Six sliding bolts in an autoclave's lid hold it down against steam. Each enters a catch on the flat top of the chamber's stainless rim. We need 2,400 catches a year.

Heights are from that rim face, radii from the chamber's axis. The bolt is 15.9 mm in diameter and slides radially, its axis 30.5 mm up when the lid is shut. Locked, its full diameter reaches 216 mm radius and a tapered nose goes on to 222 mm. Drawn back, the nose ends at 206 mm, level with the lid's edge.

The bolt must enter by hand without rubbing, with 0.3 mm free above it, and more below for a lid that sits low. Steam then lifts it until it bears. In the water test each bolt pulls up with 0.38 × π × 194² / 6 = 7.5 kN.

The catch may stand between 208 and 225 mm radius and up to 60 mm high. As the lid opens, its edge swings out to 207.6 mm at the front catches. The rim's sealing face, 1.5 mm higher than its top, is machined true.

The catch passes a 7.5 kN upward pull down to the rim, and still lets the bolt in freely. A plate with a closed eye does both. I laser-cut it from 12 mm stainless steel 304, which welds to the rim.

It stands from 209 to 221 mm radius. The drawn bolt clears it by 3 mm, and the locked bolt's full diameter bears over 7 mm, at 7,500 / (15.9 × 7) = 67 MPa. The plate is 42 mm wide, so 12.5 mm remains on each side of the eye: 7,500 / (2 × 12.5 × 12) = 25 MPa. The pull lies 2.5 mm off the plate's middle, so bending adds 7,500 × 2.5 × 6 / (25 × 12²) = 31 MPa.

The eye is 17 mm and its centre lies 30.25 mm up, 0.25 mm below the bolt's axis. That gives 0.3 mm above the bolt and 0.8 mm below.

Such gaps don't survive welding. So the eye isn't cut with the outline: all six are drilled and reamed after welding, in a jig that stands on the sealing face.

The part in OpenSCAD (millimetres):

```openscad
// Catch. Z = 0 is the rim's flat top. X = 0 is the inner face, 209 mm from the chamber's axis, and X points outward.

$fn = 96;

DECK_T = 1.5;
DECK_Z = 880;
RIM_T = 22;
LAND_H = 23.5;
BREAK_T = 2;
RIM_Z = DECK_Z - DECK_T - BREAK_T - RIM_T;
LID_T = 14;
LID_Z = RIM_Z + LAND_H + 3;
LID_TOP = LID_Z + LID_T;
BOLT_D = 16;
BOLT_UP = 12;
CATCH_T = 12;
EYE_DROP = 0.25;  // leaves 0.3 over each bolt: it slides free, and bears only once steam lifts the lid
CATCH_EYE = LID_TOP + BOLT_UP - RIM_Z - RIM_T - EYE_DROP;

CATCH_W = 42;
CATCH_H = CATCH_EYE + 21;
CORNER_R = 16;

module outline() {
    difference() {
        hull() {
            translate([-CATCH_W / 2, 0])
                square([CATCH_W, CATCH_H - CORNER_R]);
            for (side = [-1, 1])
                translate([side * (CATCH_W / 2 - CORNER_R), CATCH_H - CORNER_R])
                    circle(r = CORNER_R);
        }
        translate([0, CATCH_EYE])
            circle(r = BOLT_D / 2 + 0.5);
    }
}

rotate([90, 0, 90])
    linear_extrude(height = CATCH_T)
        outline();
```
